This is the base of a toy truck's tractor. It carries the cab and two axles, and tows a trailer. Distances are from the front axle (x, forward positive) and the floor (z).

- Axles: 5 mm wire at x = 0 and -50, z = 22. Their 5.25 mm ends must pass through, and they turn freely.
- Cab sides: inner faces 40 mm apart, covering x = -25 to 34. A 2 mm nail enters from each at x = 28, z = 36.5, 15 mm deep.
- Back wall: 8 mm thick, rear face at x = -25, foot at z = 39.5.
- Nose block: stands at z = 45.5 on a 6 mm dowel at x = 26.5 that reaches 10 mm down.
- Trailer: its underside rests at z = 45.5. Its 7.9 mm pin hangs 13 mm below that at x = -47, pivots, and must be easy for a toddler to drop in.
- Room behind: stay within 45 mm of the pin.
- Load: 100 N from above.
- 20,000 a year.

One beech block does every job here, so there are no joints between the axles and the hitch. It is planed to 40 mm, routed to a single side profile 94 mm long and 29.5 mm high, then drilled and varnished, with glue faces left bare.

The axle bores are 5.4 mm, which passes the 5.25 mm ends and leaves the wire free. The pin's socket is 9 mm, for 0.55 mm of play a side, and 15 mm deep, so the trailer rests on the flat top and not on the pin. A 14 mm countersink guides the pin in. The socket's floor is still 5.8 mm above the rear axle's bore.

A housing 8.2 mm long and 6 mm deep locates the back wall. The dowel hole has 0.5 mm of spare depth for glue, and 1.5 mm pilots take the nails. The exposed edges of the side faces are rounded to 2 mm, but the upper edges beneath the cab stay square so that its seams close.

CAD program (OpenSCAD, mm):

```openscad
// Chassis.

$fn = 96;

WIDTH = 40;  // chassis, nose, back wall, roof and trailer
FRONT = 34;
CAB_REAR = -25;
CHASSIS_REAR = -60;
BELLY = 16;
PLATFORM = 45.5;  // the deck swings over the tyres at the platform's height
WHEELBASE = 50;
CORNER_R = 4;
EDGE_R = 2;
NOSE_LONG = 15;
WALL_T = 8;
HOUSING = 6;  // the back wall stands this deep in the chassis
HOUSING_PLAY = 0.2;
NOSE_X = FRONT - NOSE_LONG / 2;
WALL_X = CAB_REAR + WALL_T / 2;
WALL_FOOT = PLATFORM - HOUSING;
PILOT_D = 1.5;
PILOT_DEEP = 15;
NAILS = [28, 36.5];  // x, z
DOWEL_D = 6;
DOWEL_HOLE_DEEP = 10.5;
HITCH = -47;  // the kingpin's place on the tractor
SOCKET_D = 9;
SOCKET_DEEP = 15;
SOCKET_MOUTH_D = 14;  // countersunk, to lead the kingpin in
TYRE_R = 22;
AXLE_BORE = 5.4;
AXLE_Z = TYRE_R;

eps = 0.01;

// A roller across the chassis, with its rims rounded.
module corner(x, z) {
    translate([x, 0, z])
        rotate([90, 0, 0])
            rotate_extrude()
                hull() {
                    translate([0, -WIDTH / 2])
                        square([CORNER_R - EDGE_R, WIDTH]);
                    for (side = [-1, 1])
                        translate([CORNER_R - EDGE_R, side * (WIDTH / 2 - EDGE_R)])
                            circle(EDGE_R);
                }
}

// A block from the belly up to top, rounded at its corners and round both side faces.
module rounded_block(top) {
    hull()
        for (x = [CHASSIS_REAR + CORNER_R, FRONT - CORNER_R],
             z = [BELLY + CORNER_R, top - CORNER_R])
            corner(x, z);
}

module body() {
    // The rear deck is rounded on top.
    intersection() {
        rounded_block(PLATFORM);
        translate([CHASSIS_REAR - 1, -WIDTH / 2 - 1, BELLY - 1])
            cube([WALL_X - CHASSIS_REAR + 1 + eps, WIDTH + 2, PLATFORM - BELLY + 2]);
    }
    // Under the cab, the top edges stay sharp.
    intersection() {
        rounded_block(PLATFORM + 3 * CORNER_R);
        translate([WALL_X, -WIDTH / 2 - 1, BELLY - 1])
            cube([FRONT - WALL_X + 1, WIDTH + 2, PLATFORM - BELLY + 1]);
    }
}

// A hole that goes in from each side face, as a solid to cut.
module both_sides(x, z, diameter, depth) {
    for (side = [-1, 1])
        translate([x, side * WIDTH / 2, z])
            rotate([side * 90, 0, 0])
                translate([0, 0, -eps])
                    cylinder(d = diameter, h = depth + eps);
}

module socket() {
    mouth_deep = (SOCKET_MOUTH_D - SOCKET_D) / 2;
    translate([HITCH, 0, PLATFORM - SOCKET_DEEP])
        cylinder(d = SOCKET_D, h = SOCKET_DEEP + eps);
    translate([HITCH, 0, PLATFORM - mouth_deep])
        cylinder(r1 = SOCKET_D / 2, r2 = SOCKET_MOUTH_D / 2 + eps, h = mouth_deep + eps);
}

module chassis() {
    difference() {
        body();

        // housing of the back wall
        translate([WALL_X - (WALL_T + HOUSING_PLAY) / 2, -WIDTH / 2 - 1, WALL_FOOT])
            cube([WALL_T + HOUSING_PLAY, WIDTH + 2, HOUSING + 1]);

        // axles
        for (x = [0, -WHEELBASE])
            translate([x, 0, AXLE_Z])
                rotate([90, 0, 0])
                    cylinder(d = AXLE_BORE, h = WIDTH + 2, center = true);

        both_sides(NAILS[0], NAILS[1], PILOT_D, PILOT_DEEP);

        socket();

        // dowel of the nose
        translate([NOSE_X, 0, PLATFORM - DOWEL_HOLE_DEEP])
            cylinder(d = DOWEL_D, h = DOWEL_HOLE_DEEP + eps);
    }
}

chassis();
```
